A toothed belt pulley needs a side guide on each face, and something must also hold the pulley midway between its two bearings. One part should do both.

The pulley is 27 mm wide and runs a 25 mm belt, whose back lies 24.8 mm from the axis. It sits on a ground steel seat of 17.04 mm diameter, which runs on to the bearing. From the pulley's face to the bearing's face is 14 mm. The bearing's inner ring is 20.4 mm across at its face; the outer ring around it stands still and must not be touched.

The shaft turns at up to 600 rpm and reverses at every stroke. Torque goes through the pulley's own key. We need 240 a year, and nothing may work loose.

Guide and spacer become one turned ring of 6061, 14 mm long, so nothing else has to be stacked on the shaft.

The bore is 17 mm, 0.04 mm under the seat. Warmed by about 130 K it grows by 17 x 23e-6 x 130 = 0.05 mm, slips on and then grips without a screw. A 0.5 mm lead-in on the pulley's side starts it.

The rim is 54 mm across and 2 mm thick, so it stands 2.2 mm above the belt's back. Its inner face falls away by 0.6 mm towards the edge, which leads a wandering belt back in. Behind the rim the hub is 26 mm across, and it tapers to 20 mm at the bearing. There it presses on the inner ring only and clears the ring that stands still.

The model, in build123d:

```python
"""Pulley flange. Guides the belt, and spaces the pulley from the bearing."""

from build123d import *

LEAD_IN = 0.5
PULLEY_W = 27
PULLEY_FLANGE_D = 54
SPAN = 55
HUB_D = 17


def half_section(points):
    """The section of a turned piece, from radius and height."""
    with BuildSketch(Plane.XZ) as section:
        Polygon(*points, align=None)
    return section.sketch


def pulley_flange_profile():
    bore, hub, rim, length = HUB_D / 2, 10, PULLEY_FLANGE_D / 2, (SPAN - PULLEY_W) / 2
    return [(bore + LEAD_IN, 0), (rim - 2.5, 0), (rim, 0.6), (rim, 2), (13, 2), (13, length - 4), (hub, length - 1), (hub, length), (bore, length), (bore, LEAD_IN)]


with BuildPart() as p:
    revolve(half_section(pulley_flange_profile()), Axis.Z)

result = p.part
```
